- Covers the cooling-air inlet on the upright front hatch of a delivery robot, keeps rain out and holds a filter.
- Datum: the fan's axis on the hatch's outer face.
- The hatch is 2 mm sheet with a round grille, 116 mm across. The fan is behind it. Its four M4 screws, on a 105 mm square, come through the hatch from behind and stand about 6 mm out.
- Filter: a foam disc 126 mm across and 10 mm thick, flat on the hatch, changed from time to time.
- Air: 35 m³ an hour.
- Room: 100 mm up and to each side, 90 mm down to the nearest sensor, 100 mm forward.
- Rain, spray, sun and knocks.
- 30 a year.

Rain falls, so the cowl is a hood that opens only downward. It is 140 mm wide, 150 high and 45 deep, with 2 mm walls. The air rises through a mouth of about 136 x 31 mm at 2.3 m/s; drops of 1 mm and more fall faster than that and stay out.

Inside, a 2 mm plate stands 10 mm off the hatch, just the filter's thickness, and holds the filter flat against it. A ring round the filter stops air from slipping past its edge. The plate has the same 116 mm opening as the hatch, with a 4 mm cross that keeps the foam from bulging.

Four 12 mm bosses take threaded inserts for the fan's own screws. One set of screws holds fan and cowl, and none shows outside. The hood's front edges are rounded.

The filter is shut in between plate and hatch. To change it, the hatch is taken off, the four screws are undone, which also frees the fan, and the cowl is lifted away. A sealant that sets would have to be cut each time, so the cowl must be bedded in one that stays soft.

Hood, plate, ring and bosses are one PA12 print, painted against the sun. A mould couldn't easily free the plate inside the hood.

The model, in CadQuery:

```python
"""Intake cowl."""

import cadquery as cq

FAN = 120
FAN_HOLES = 105
COWL = (140, 150, 45)
COWL_WALL = 2
FILTER = (126, 10)


def grille(z, depth):
    """Four openings over a fan's blades, with a cross between them that carries the filter."""
    plane = cq.Workplane("XY", origin=(0, 0, z))
    return (
        plane.circle(FAN / 2 - 2).extrude(depth)
        .cut(plane.rect(FAN, 4).extrude(depth))
        .cut(plane.rect(4, FAN).extrude(depth))
    )


def make_intake_cowl():  # open only downward; it holds the filter against the hatch and is bedded in sealant that doesn't set
    (wide, high, deep), wall, top = COWL, COWL_WALL, COWL[0] / 2
    cowl = (
        cq.Workplane("XY")
        .center(0, top - high / 2)
        .rect(wide, high)
        .extrude(deep)
        .edges("|Z and >Y").fillet(14)
        .edges("|Z and <Y").fillet(3)
        .faces(">Z").edges().fillet(2.5)
    )
    cavity = (
        cq.Workplane("XY")
        .center(0, (top - wall - high) / 2)
        .rect(wide - 2 * wall, top - wall + high)
        .extrude(deep - wall)
        .edges("|Z and >Y").fillet(14 - wall)
    )
    shelf = (
        cq.Workplane("XY", origin=(0, 0, FILTER[1]))
        .rect(wide - wall, wide - wall)
        .extrude(wall)
        .edges("|Z").fillet(14 - wall / 2)
    )
    collar = (
        cq.Workplane("XY")
        .circle(FILTER[0] / 2 + wall)
        .circle(FILTER[0] / 2)
        .extrude(FILTER[1])
    )
    fan_holes = cq.Workplane("XY").rarray(FAN_HOLES, FAN_HOLES, 2, 2)
    bosses = fan_holes.circle(12 / 2).extrude(FILTER[1])
    screws = cq.Workplane("XY").rarray(FAN_HOLES, FAN_HOLES, 2, 2).circle(5 / 2).extrude(9)

    return (
        cowl.cut(cavity)
        .union(shelf)
        .union(collar)
        .union(bosses)
        .cut(grille(FILTER[1], wall))
        .cut(screws)
    )


result = make_intake_cowl()
```
